Design the rear wall of a flat robot's body, from wheel to wheel.

Datum: the floor under the wheel axle's middle. The body's outline has sides 385 mm from the centre line, corners of radius 160, and an end bowed to radius 1,100 that lies 475 mm from the axle. A coloured skirt, 4 mm thick, is bonded outside the wall and ends flush with the outline. Across the end panel it reaches up only to 54.

The wall stands on the floor plate at 28 mm, held by six clips glued to its inside. The cover's supports stand over its top edge at 192.6, and their fingers reach down to 178.6, 1 mm behind it. The wheels are 200 mm in diameter, and rise and sink by 4.7 on their rockers.

It must let through:
- a scanner's beam at 78.5, over the whole bow
- the charger's two contacts, which meet the robot's own, 44 x 16, just behind the wall, at 61.5 high and 150 to either side
- five 22 mm panel controls at 140 high, at 0, ±3 and ±7 degrees of the bow
- a light strip, 90 x 10, on each side, 147 high and 180 from the axle

It takes knocks from hands and boxes. 300 a year.

The wall is upright everywhere and curves in one direction only. So it can be cut flat from 4 mm ABS, with all its openings, and then bent hot over a form. That needs no mould and no draft. ABS is tough and bonds well to the skirt.

Its outer face lies 4.1 mm inside the outline: the skirt plus 0.1 for the adhesive. It rises from 28 to 192, 0.6 mm short of the cover's supports. Around the wheels it is cut to a radius of 110, 10 mm clear of the tread on a level floor and 6 at the ends of the rockers' travel.

The scanner's slot is 14 mm high and runs 13.4 degrees to either side. Above it the wall is held only at the corners, and a knock presses its top edge against the supports' fingers. In sharp corners at the slot's ends such a knock could start a crack, so they are rounded to a radius of 3. The windows for the contacts, 56 x 24, open into it from below. Their lower edge is at 54, level with the skirt's top there, so the narrow strip under them is backed by the skirt. The strip hides the lowest 0.5 mm of the robot's contacts, so the charger's must stay above 54. The controls get 22.4 mm holes, and the light openings have 0.8 and 0.6 mm of play.

The model, in FreeCAD:

```python
"""Rear band. It is drawn with its bow towards +X, so +Y is the robot's right."""

import math
import FreeCAD as App
import Part
from FreeCAD import Vector

SIDES = (1, -1)  # right, left


def polar(radius, angle, x=0, y=0, z=0):
    return Vector(x + radius * math.cos(math.radians(angle)), y + radius * math.sin(math.radians(angle)), z)


LENGTH, WIDTH, END_R, CORNER_R = 950, 770, 1100, 160
BLEND = 5  # a short flat between corner and bow
END_X = LENGTH / 2 - END_R
END_ANGLE = math.degrees(math.asin((WIDTH / 2 - CORNER_R) / math.hypot(END_R - CORNER_R, BLEND)) - math.atan2(BLEND, END_R - CORNER_R))
CORNER = polar(BLEND, END_ANGLE + 90, *polar(END_R - CORNER_R, END_ANGLE, END_X))
BASE_Z, BASE_T = 22, 6
FLOOR = BASE_Z + BASE_T
SKIRT_T = 4
BOND = 0.1
BAND_T, BAND_TOP, BAND_END = 4, 192, 62
WALL = SKIRT_T + BOND + BAND_T
PANEL_Z = 54
ARCH_R = 110
LAMP_Z = 147
LAMP_X = 180
LENS_L = 90
LENS_H = 10
SCAN_Z, SCAN_H, SCAN_ANGLE = FLOOR + 50.5, 14, 13.4  # the scanner's slot runs the length of the bow
SCAN_R = 3  # in the corners of the slot's ends, so that a knock above it starts no crack there
BUTTON_Z, BUTTON_D, PANEL_ANGLES = 140, 22, (7, 3, 0, -3, -7)  # 22 mm panel holes at the rear: stop, charge socket, key, start, brake release
CHARGE_Y = 150
CHARGE_WINDOW = (56, 24)
WHEEL_D = 200
AXLE_Z = WHEEL_D / 2


def plan(inset=0):
    """The body's outline from BAND_END round the bow, seen from above."""
    bow = [polar(END_R - inset, k * END_ANGLE, END_X) for k in (-1, 0, 1)]
    right, left = [
        [polar(CORNER_R - inset, side * angle, CORNER.x, side * CORNER.y) for angle in (END_ANGLE, (END_ANGLE + 90) / 2, 90)]
        for side in SIDES
    ]
    return [
        Part.LineSegment(Vector(BAND_END, inset - WIDTH / 2, 0), left[2]),
        Part.Arc(left[2], left[1], left[0]),
        Part.LineSegment(left[0], bow[0]),
        Part.Arc(*bow),
        Part.LineSegment(bow[2], right[0]),
        Part.Arc(*right),
        Part.LineSegment(right[2], Vector(BAND_END, WIDTH / 2 - inset, 0)),
    ]


def rounded(size, radius, depth, plane):
    """A block with rounded corners, centred on the plane."""
    block = Part.makeBox(size[0], size[1], depth, Vector(-size[0] / 2, -size[1] / 2, -depth / 2))
    corners = [e for e in block.Edges if abs(e.CenterOfMass.z) < 0.001]
    return block.makeFillet(radius, corners).transformed(plane.toMatrix())


def facing(origin, way, up=Vector(0, 0, 1)):
    """A placement whose Z points that way and whose Y is up."""
    return App.Placement(origin, App.Rotation(up.cross(way), up, way, "ZXY"))


def on_bow(angle, z, inset=WALL):
    """A placement on the bowed end wall, facing outward."""
    return facing(polar(END_R - inset, angle, END_X, 0, z), polar(1, angle))


def on_side(x, side, z, inset=WALL):
    return facing(Vector(x, side * (WIDTH / 2 - inset), z), Vector(0, side, 0))


SIDE_LAMPS = [on_side(LAMP_X, side, LAMP_Z) for side in SIDES]
BUTTONS = [on_bow(angle, BUTTON_Z, WALL - BAND_T) for angle in PANEL_ANGLES]


def wheel_arches():
    return Part.makeCylinder(ARCH_R, WIDTH, Vector(0, -WIDTH / 2, AXLE_Z), Vector(0, 1, 0))


def wall(inset, thickness, top):
    """One end's wall, from wheel to wheel."""
    outer, inner = plan(inset), plan(inset + thickness)
    right_end = Part.LineSegment(outer[-1].EndPoint, inner[-1].EndPoint)
    left_end = Part.LineSegment(inner[0].StartPoint, outer[0].StartPoint)
    loop = outer + [right_end] + inner[::-1] + [left_end]
    face = Part.Face(Part.Wire([curve.toShape() for curve in loop]))
    face.translate(Vector(0, 0, FLOOR))
    return face.extrude(Vector(0, 0, top - FLOOR)).cut(wheel_arches())


def band(lamps, windows, window, buttons):
    strip = wall(SKIRT_T + BOND, BAND_T, BAND_TOP)
    for plane in lamps:
        strip = strip.cut(rounded((LENS_L + 0.8, LENS_H + 0.6), 3, 6 * BAND_T, plane))
    for plane in windows:
        strip = strip.cut(rounded(window, 5, 6 * BAND_T, plane))
    sector = [
        polar(reach * END_R, side * SCAN_ANGLE, END_X, 0, SCAN_Z - SCAN_H / 2)
        for reach, side in ((0.5, 1), (0.5, -1), (2, -1), (2, 1))
    ]
    slot = Part.Face(Part.makePolygon(sector + sector[:1])).extrude(Vector(0, 0, SCAN_H))
    longest = [e for e in slot.Edges if abs(e.Length - 1.5 * END_R) < 0.01]
    strip = strip.cut(slot.makeFillet(SCAN_R, longest))  # the longest four run out through the wall
    for plane in buttons:
        hole = Part.makeCylinder(BUTTON_D / 2 + 0.2, 6 * BAND_T, Vector(0, 0, -3 * BAND_T))
        strip = strip.cut(hole.transformed(plane.toMatrix()))
    return strip.removeSplitter()


angle = math.degrees(math.asin(CHARGE_Y / END_R))

result = band(SIDE_LAMPS, [on_bow(side * angle, PANEL_Z + CHARGE_WINDOW[1] / 2) for side in SIDES], CHARGE_WINDOW, BUTTONS)
Part.show(result)
```
